- What it does: slides on the inside of a steel column and keeps a telescoping tube central. Speed up to 0.1 m/s, stroke 1.76 m.
- It sits in a steel ring on the tube, in an M30 x 2 through hole, 27 mm long. The hole's outer end is 7 mm from the column's wall.
- Behind the hole a hydraulic cylinder passes; nothing may stick out there.
- Running clearance: 0.1 mm, set again as it wears. The only access is a 10 mm hole through the column's wall, in line with the thread.
- It must hold its setting under vibration.
- Load: 1.5 kN. Water and stone dust, no grease.
- 40 a year.

Acetal slides dry on steel and hardly swells in water, so a 0.1 mm setting lasts. The pad is a plain threaded plug, turned from bar: M30 x 2, 32 mm long, with 1.5 mm chamfers.

Set to its clearance it stands 6.9 mm out of the ring. Nearly 24 mm of thread stays engaged, and its rear end lies 1.9 mm inside the hole, clear of the cylinder.

An 8 mm hexagon runs right through. Its key measures 9.2 mm over corners and passes the 10 mm access hole. The thread's flanks are cut 0.2 mm oversize, so the pad grips like a nylon lock nut and needs no locking screw that nobody could reach.

The face left round the hexagon is about 517 mm², so 1.5 kN presses with 2.9 MPa.

The part in OpenSCAD (millimetres):

```openscad
// Side wear pad.

$fn = 96;

WEAR_PAD_D = 30;
WEAR_PAD_KEY = 8;
WEAR_PAD_L = [32, 22];

side = 0;
eps = 0.01;

// The outside of a round with both ends chamfered, from below.
function shank(d, low, high, low_edge = 1, high_edge = 1) = [
    [d / 2 - low_edge, low],
    [d / 2, low + low_edge],
    [d / 2, high - high_edge],
    [d / 2 - high_edge, high]
];

function wear_pad_outside(side) = shank(WEAR_PAD_D, -WEAR_PAD_L[side], 0, 1.5, 1.5);

// A hexagon, sized across its flats.
module hexagon(across_flats) {
    circle(r = across_flats / 2 / cos(30), $fn = 6);
}

difference() {
    rotate_extrude()
        polygon(concat([[0, -WEAR_PAD_L[side]]], wear_pad_outside(side), [[0, 0]]));

    translate([0, 0, -WEAR_PAD_L[side] - eps])
        linear_extrude(WEAR_PAD_L[side] + 2 * eps)
            hexagon(WEAR_PAD_KEY);
}
```
